A robot's turntable has a steel dog that meets a fixed steel pin at each end of the swing. We need something round that pin, so that a touch at jogging speed leaves no mark on either. In a real crash the pin bends and both are replaced.

Take the pin's seat as zero height. The pin is 25 mm across and stands 56 mm high. The dog comes from either side and covers heights 38 to 60; the turntable's underside is at 60. Swung about 60 degrees clockwise from its middle position, seen from above, the turntable leaves the pin open from above. The base's wall stands 21.5 mm from the pin's centre. It must stay on without fixings, in a dusty shop with some grease about. Quantity is 60 a year.

A soft layer that takes a touch from both sides is simplest as a plain round sleeve, since it needs no lining up. Polyurethane resists grease and wear. I turn it from rod, because 60 a year does not justify a mould.

The bore is 24.2 mm on a 25 mm pin. The stretch of about 3% grips it, so there is no screw or glue and a new one is pushed on by hand, with the turntable swung clear of the pin. A 1 mm chamfer at the foot of the bore starts it over the pin.

At 35 mm outside, the wall is 5.4 mm thick and the sleeve clears the base's wall by about 4 mm. It runs the pin's full 56 mm, so it rests on the seat and cannot slide down away from the dog, which meets the top 18 mm.

The model, in build123d:

```python
"""Stop sleeve. It takes a touch at jogging speed."""

import math
from build123d import *

PITCH = {2: 0.4, 3: 0.5, 4: 0.7, 5: 0.8, 6: 1, 8: 1.25, 10: 1.5, 12: 1.75}  # ISO coarse
LEAD_IN = 1
BELOW = (Align.CENTER, Align.CENTER, Align.MAX)


def pitch_of(holes):
    return holes.fine or PITCH[holes.d]


def drill(*patterns):
    for holes in patterns:
        with Locations(*[holes.plane.location * Pos(x, y) for x, y in holes.points]):
            Cylinder(holes.d / 2, holes.depth, align=BELOW, mode=Mode.SUBTRACT)
            if holes.kind == "tapped":  # the drill goes three pitches past the thread
                Cylinder(round(holes.d - pitch_of(holes), 1) / 2, holes.depth + 3 * pitch_of(holes), align=BELOW, mode=Mode.SUBTRACT)
            if holes.recess:
                Cylinder(holes.recess[0] / 2, holes.recess[1], align=BELOW, mode=Mode.SUBTRACT)
            if holes.sink:
                Cone(holes.d / 2, holes.sink / 2, (holes.sink - holes.d) / 2, align=BELOW, mode=Mode.SUBTRACT)


def chamfered(profile):
    """The corners of a turned profile, (r, z); a third number is a chamfer on that corner."""
    points = []
    for before, corner, after in zip([profile[-1], *profile], profile, [*profile[1:], profile[0]]):
        for other in (before, after) if len(corner) == 3 else ():
            share = corner[2] / math.dist(corner[:2], other[:2])
            points.append(tuple(a + (b - a) * share for a, b in zip(corner[:2], other)))
        if len(corner) == 2:
            points.append(corner)
    return points


def outline(plane, points, radius=0):
    """A polygon on a plane, with rounded corners."""
    turn = sum(a[0] * b[1] - a[1] * b[0] for a, b in zip(points, [*points[1:], points[0]]))
    with BuildSketch(plane) as sketch:
        Polygon(*(points if turn > 0 else points[::-1]), align=None)
        if radius:
            fillet(sketch.vertices(), radius)
    return sketch.sketch


def spin(profile, plane=Plane.XY, mode=Mode.ADD):
    """Revolves a profile about the normal of a plane."""
    section = Plane(plane.origin, x_dir=plane.x_dir, z_dir=-plane.y_dir)
    revolve(outline(section, chamfered(profile)), Axis(plane.origin, plane.z_dir), mode=mode)


def turned(profile, *patterns):
    with BuildPart() as piece:
        spin(profile)
        drill(*patterns)
    return piece.part


PEDESTAL_TOP = 246
STOP_PIN_D = 25
STOP_SLEEVE_D = 35
STOP_BOSS_TOP = 190
STOP_PIN_TOP, STOP_SLEEVE_BORE = PEDESTAL_TOP - STOP_BOSS_TOP, STOP_PIN_D - 0.8  # z = 0 lies on the boss
STOP_SLEEVE_PROFILE = [(STOP_SLEEVE_BORE / 2, 0, LEAD_IN), (STOP_SLEEVE_D / 2, 0), (STOP_SLEEVE_D / 2, STOP_PIN_TOP, LEAD_IN), (STOP_SLEEVE_BORE / 2, STOP_PIN_TOP)]

result = turned(STOP_SLEEVE_PROFILE)
```
